People without spectacles raise the eyecups of their binocular by at least 5 mm, with a twist of no more than a quarter turn, and the cups must not sink when pressed to the brow. This is the cup's rigid core: it moves on a fixed 32.95 mm tube that carries four screw heads, 3 mm across and 1.6 mm high, 90 degrees apart, and 2 to 3.3 mm behind their centres a greased O-ring that stands 33.6 mm across. A turning ring ends 10.55 mm ahead of the screws' centres; a soft rubber cover goes round the outside, must turn with the core, and needs 3 mm behind it, all within 9 mm of the screws when down. It gets wet, greasy and sandy, and 40,000 are used each year.

Four slanted tracks climb 7.5 mm in 60 degrees. That slope is 7.5/18.2 = 0.41, steeper than the friction of acetal on steel, so a plain track would wind down under the brow. At half height and at the top I let the track fall back 0.5 mm into a notch. Pressure now seats the cup, about 6 mm up at the top.

I mould it in acetal, which slides well and ignores water. Each track has parallel sides, so one slide draws it straight out; four tracks need four slides. Two cores meet in the middle of the bore, which opens by 0.67 degrees towards each end.

The bore is 33.2 mm at its narrowest, so the O-ring is squeezed and gives drag. Both mouths have a 20 degree lead-in to ride up on it. The outside is 36.6 mm, just above the screw heads, so the cover clears them. Four shallow pockets key the cover against turning.

The model, in CadQuery:

```python
"""Eyecup sleeve. It turns on a greased O-ring.

z runs toward the eye from the sleeve's front end. With the cup down, the screws' centres are at z = 10.3.
Names with X_ are stations along the binocular, also counted toward the eye.
"""

import cadquery as cq
from math import atan2, cos, degrees, radians, sin, tan


def slope(angle):
    return tan(radians(angle))


PLAY, MOULDED_PLAY = 0.05, 0.25  # running fits of turned and of moulded pieces
LEAD_IN = 20  # cones that seals and press fits enter by
MOULD_DRAFT = 0.6
ROOT = 0.6  # inside corners of mouldings
HOUSING_D = 33
X_CUP = 159.7
CUP_LIFT = 7.5
CUP_TWIST = 60
X_CUP_SCREW = 170
CUP_SCREW_ANGLES = (30, 120, 210, 300)
DETENT_TWISTS, DETENT_LEAD, DETENT_DROP = (CUP_TWIST / 2, CUP_TWIST), 6, 0.5  # half way up and at the top, the flank that bears the brow drops back into a notch
CUP_SLEEVE_LONG = 15
CUP_SLEEVE_R = 18.3
CUP_BORE_R = (HOUSING_D - PLAY + MOULDED_PLAY) / 2
TRACK_WIDE = 3.4
TRACK_R = 17.35
CUP_END_R, CUP_LEAD_IN = CUP_BORE_R + CUP_SLEEVE_LONG / 2 * slope(MOULD_DRAFT), 0.3  # both mouths of the sleeve open so far, to ride up on the O-ring
CUP_HALF_BORE = [(CUP_END_R + CUP_LEAD_IN, 0), (CUP_END_R, CUP_LEAD_IN / slope(LEAD_IN)), (CUP_BORE_R, CUP_SLEEVE_LONG / 2)]
CUP_KEY, CUP_KEY_AT, CUP_KEY_FLOOR = (2.5, 6), 12.5, 17.5  # pockets in the sleeve for the cover's bosses


def radial(angle, r, z):
    """A place on a round piece, its own z pointing outward."""
    c, s = cos(radians(angle)), sin(radians(angle))
    return cq.Workplane(cq.Plane(origin=(r * c, r * s, z), xDir=(0, 0, -1), normal=(c, s, 0)))


TRACK_ANGLES = [angle - CUP_TWIST / 2 for angle in CUP_SCREW_ANGLES]


def at(twist, back=0, drop=0):
    return cq.Vector(CUP_LIFT * (twist - back) / CUP_TWIST - drop, TRACK_R * sin(radians(CUP_TWIST / 2 - twist)), 0)


steps = [place for twist in DETENT_TWISTS for place in (at(twist - DETENT_LEAD), at(twist, DETENT_LEAD, DETENT_DROP))]

track = cq.Sketch()
for a, b in ((at(0), at(CUP_TWIST)), *zip(steps, steps[1:])):
    run = b - a
    middle = (a + b) * 0.5
    track = track.push([middle.toTuple()]).slot(run.Length, TRACK_WIDE, degrees(atan2(run.y, run.x))).reset()
track = track.clean()

key = cq.Sketch().rect(*CUP_KEY).vertices().fillet(ROOT).reset()

part = (
    cq.Workplane("XZ")
    .polyline([
        (CUP_SLEEVE_R, 0), (CUP_SLEEVE_R, CUP_SLEEVE_LONG - 0.5), (CUP_SLEEVE_R - 0.5, CUP_SLEEVE_LONG),
        *((r, CUP_SLEEVE_LONG - z) for r, z in CUP_HALF_BORE[:-1]), *CUP_HALF_BORE[::-1],
    ])
    .close()
    .revolve(360, (0, 0, 0), (0, 1, 0))
)
for angle in TRACK_ANGLES:
    part = part.cut(radial(angle, 10, X_CUP_SCREW - X_CUP).placeSketch(track).extrude(10))
    part = part.cut(radial(angle, CUP_KEY_FLOOR, CUP_KEY_AT).placeSketch(key).extrude(2))

result = part
```
